Under each arm of a toy quadcopter a 3 mm lamp pokes 1.8 mm out of the flat black belly, and this cover has to spread its light as a long red glow that makes the craft easy to see. Measured from the lamp's axis along the arm, the belly has a hole of 1.8 mm at 9 mm to each side through a 1.2 mm wall, and screw mouths begin 14.5 mm inward and 15.3 mm outward; the flat is 14 mm wide at the lamp and 11 mm wide 10 mm further out. It sees grass, knocks and sun, and 400,000 are wanted yearly.

The glow needs a plastic that lets light through but scatters it; behind a clear one the lamp would show as a bright dot. So the cover is moulded with a good surface in milky red SAN, which holds a diffusing additive. That is rather brittle, but the cover is small and sits tight under the arm.

Its shape is half a long ellipsoid, about 28.5 × 12.7 mm at the rim. The length nearly fills the space between the screw mouths, and the narrow ends suit the narrowing arm. At 5.8 mm deep with a 0.9 mm wall that thins to 0.83 mm toward the ends, it leaves 3 mm between the lamp's tip and the plastic, so the light spreads before it meets the cover.

Two pegs of 1.55 mm rise from inside the dome into the belly's holes. They place the cover, and their ends stand 0.4 mm through the wall; cement holds it. The open dome draws from the mould without slides.

The model, in build123d:

```python
"""Light cover."""

import math
from build123d import *

PIN_DRAFT = 0.6  # degrees, on the pegs
LIGHT_L = 28.6
LIGHT_W = 12.8
LIGHT_DEPTH = 5.8
LIGHT_WALL = 0.9
LIGHT_PEG_X = 9
LIGHT_PEG_D = 1.6


def slope(degrees):
    return math.tan(math.radians(degrees))


def post(at, d, tip, root, draft=PIN_DRAFT):
    """A round boss or core pin along Z, d across at its tip and wider toward its root."""
    length = abs(root - tip)
    return Solid.make_cone(d / 2, d / 2 + length * slope(draft), length, Plane((*at, tip), z_dir=(0, 0, root - tip)))


def light_dome(wall):
    """A long oval dome that hangs under z = 0; with a wall, the room inside it."""
    with BuildPart() as dome:
        with BuildSketch(Plane.XZ):
            Ellipse(LIGHT_L / 2 - wall, LIGHT_W / 2 - wall)
            split(bisect_by=Plane.ZX)
        revolve(axis=Axis.X)
    return dome.part.translate((0, 0, LIGHT_W / 2 - LIGHT_DEPTH), transform=True).split(Plane.XY, Keep.BOTTOM)


with BuildPart() as cover:
    add(light_dome(0))
    add(light_dome(LIGHT_WALL), mode=Mode.SUBTRACT)
    add([post((side * LIGHT_PEG_X, 0), LIGHT_PEG_D - 0.05, 1.6, -3.9) for side in (-1, 1)])

result = cover.part
```
